- Carries one swinging wheel arm of a tracked vehicle, standing out from the hull's side. Datum: the outer face of the hull wall.
- Wall 4 mm thick, with a 12 mm pad on its outside; both have a 16 mm hole.
- A 10 mm tie plate with a 26.3 mm hole sits from 58.25 to 68.25 mm out.
- Then come a 4 mm collar, bore 20.2, from 69.25, and a hardened sleeve, bore 20 and 63.5 long, ending at 136.75. A washer with a 10.5 mm hole must clamp the sleeve.
- Worst load, with the arm against its bump stop: 1,500 N upward at 145 mm out, with 3,700 N level at 105 mm.
- Mud and water. 160 a year.

Everything here is round and on one axis, so I turn both ends of a 28 mm bright bar. S355 welds well to the hull and has the strength for the thin end.

A 15.6 mm pilot passes pad and wall and stops 0.5 mm short of the inner face. The full 28 mm lands on the pad. A 26 mm step takes the tie plate, and a shoulder at 69.25 backs the collar.

The weakest section is the 19.94 mm spigot at that shoulder. The two loads give 114 and 132 N m there, together 174 N m, or 224 MPa against a yield of 345 at this bar size.

The spigot ends at 135.5, which is 1.25 mm inside the sleeve, so the washer clamps the sleeve and not the stub. An M10 thread 20 mm deep takes its screw.

The model, in CadQuery:

```python
"""Pivot stub."""

import cadquery as cq

PITCH = {3: 0.5, 4: 0.7, 5: 0.8, 6: 1.0, 8: 1.25, 10: 1.5}
CORE = {3: 2.5, 4: 3.3, 5: 4.2, 6: 5, 8: 6.8, 10: 8.5}
TRACK_X = 290
STOP_T = 10
STUB_D = 28
STUB_PILOT = 16
STUB_STEP = 26
STUB_SPIGOT = 20
PIVOT_BOSS = (38, 60)
THRUST_T, END_PLAY, COLLAR_T = 1.5, 0.5, 4  # only turned lengths and the two thrust washers set the end play
PIVOT_PAD = (100, 70, 12)  # leads the moments of a pair of stubs into the bulkhead
HULL_W = 370
HULL_T = 4


def tapped(plane, m, depth):
    """A blind thread, with its core hole three pitches deeper."""
    return plane.cboreHole(CORE[m], m, depth, depth + 3 * PITCH[m])


def spun(section):
    """Revolves a section (r, z) about z."""
    return cq.Workplane("XZ").polyline(section).close().revolve(360, (0, 0, 0), (0, 1, 0))


SLEEVE_L = PIVOT_BOSS[1] + 2 * THRUST_T + END_PLAY
PIVOT_MIDDLE = TRACK_X - HULL_W / 2  # from the hull's wall, like the rest
PIVOT_END, STUB_SHOULDER = PIVOT_MIDDLE + SLEEVE_L / 2 - 1.25, PIVOT_MIDDLE - SLEEVE_L / 2 - COLLAR_T
STOP_SEAT = STUB_SHOULDER - STOP_T - 1  # the thickest plate stays under the shoulder
PIVOT_SECTION = [(0, 0.5 - HULL_T), (STUB_PILOT / 2 - 0.7, 0.5 - HULL_T), (STUB_PILOT / 2 - 0.2, 1 - HULL_T), (STUB_PILOT / 2 - 0.2, PIVOT_PAD[2]), (STUB_D / 2, PIVOT_PAD[2]), (STUB_D / 2, STOP_SEAT),
                 (STUB_STEP / 2, STOP_SEAT), (STUB_STEP / 2, STUB_SHOULDER), (STUB_SPIGOT / 2 - 0.03, STUB_SHOULDER), (STUB_SPIGOT / 2 - 0.03, PIVOT_END - 1), (STUB_SPIGOT / 2 - 1, PIVOT_END), (0, PIVOT_END)]

stub = spun(PIVOT_SECTION)
stub = tapped(stub.faces(">Z").workplane(origin=(0, 0, PIVOT_END)), 10, 20)

result = stub
```
